- A wearer slides this knob with the other hand to unlock a prosthetic wrist.
- All radii are from the wrist's axis; the knob points straight out.
- It fixes to a 4 mm round bolt whose outer side is at radius 18.3 mm. The bolt has an M2 thread right through it and must stay free in its bore.
- It passes a slot in the wrist ring, 3.2 mm wide and 5.5 mm long, out to radius 20. The slot's ends must stop it after 2.5 mm of travel.
- The socket's skin is at radius 25, with a slot 3.8 mm wide.
- The bolt's spring resists with up to 3.3 N.
- Number needed: 10 a year. It is touched daily, with damp fingers at times.

The ring's slot settles the stem: 5.5 - 2.5 = 3 mm diameter. The stem is 7.6 mm long, so the head's underside lies at radius 25.9 and slides 0.9 mm above the skin. The head is 7 mm across and 2 mm high, enough for a fingertip but low under a sleeve. Its outer edge has a 0.5 mm chamfer.

The M2 end is 3.6 mm long, 0.4 mm less than the bolt's thickness, so it can't rub in the bore. A 1.4 mm relief lets the stem's shoulder seat on the bolt. Pushing at mid-head against the spring gives 3.3 x 9.5 = 31 N mm at the relief's far end. Even if the relief carried all of it, the stress would be about 115 MPa.

At the end of its travel the finger also pushes on the stop. With 20 N at mid-head, and the slot holding the stem at radius 20, 20 x 9.5 - 16.7 x 2.6 = 147 N mm reaches the relief. Alone it would see about 545 MPa, far over the 240 MPa or so at which 303 yields. So the shoulder must stay tight on the bolt: at 1.5 mm from the middle, its edge needs about 100 N of clamp just to balance that. 0.06 N m on the thread gives about 150 N, and puts about 140 MPa in the relief, twist included. Screw the knob home firmly by hand, with a small drop of medium threadlocker, and keep that out of the bolt's bore.

With its shoulder tight, the knob can be 303 stainless, turned from bar in one chucking.

The model, in build123d:

```python
"""Lock knob. z points out from the wrist; z = 0 is the stem's shoulder, at radius 18.3 mm."""

from build123d import *

KNOB_STEM = (3, 7.6)
KNOB_THREAD = (2, 3.6)
KNOB_RELIEF = (1.4, 0.9)
KNOB_HEAD = (7, 2)


def broken(profile):
    """A turned profile of (z, diameter) or (z, diameter, chamfer) corners, with the chamfers drawn out."""
    out = []
    for k, corner in enumerate(profile):
        here = Vector(corner[0], corner[1] / 2)
        for other in (profile[k - 1], profile[(k + 1) % len(profile)]) if len(corner) > 2 else (None,):
            spot = here + (Vector(other[0], other[1] / 2) - here).normalized() * corner[2] if other else here
            out.append((round(spot.X, 4), round(2 * spot.Y, 4)))
    return out


def half_section(profile):
    """The face that a turned piece is revolved from, about z."""
    return Face(Wire.make_polygon([(d / 2, 0, z) for z, d in broken(profile)]))


KNOB_TOP = KNOB_STEM[1] + KNOB_HEAD[1]
KNOB = [(-KNOB_THREAD[1], 0), (-KNOB_THREAD[1], KNOB_THREAD[0], 0.25), (-KNOB_RELIEF[1], KNOB_THREAD[0]), (-KNOB_RELIEF[1], KNOB_RELIEF[0]), (0, KNOB_RELIEF[0]), (0, KNOB_STEM[0]),
        KNOB_STEM[::-1], (KNOB_STEM[1], KNOB_HEAD[0]), (KNOB_TOP, KNOB_HEAD[0], 0.5), (KNOB_TOP, 0)]

with BuildPart() as knob:
    revolve(half_section(KNOB))

result = knob.part
```
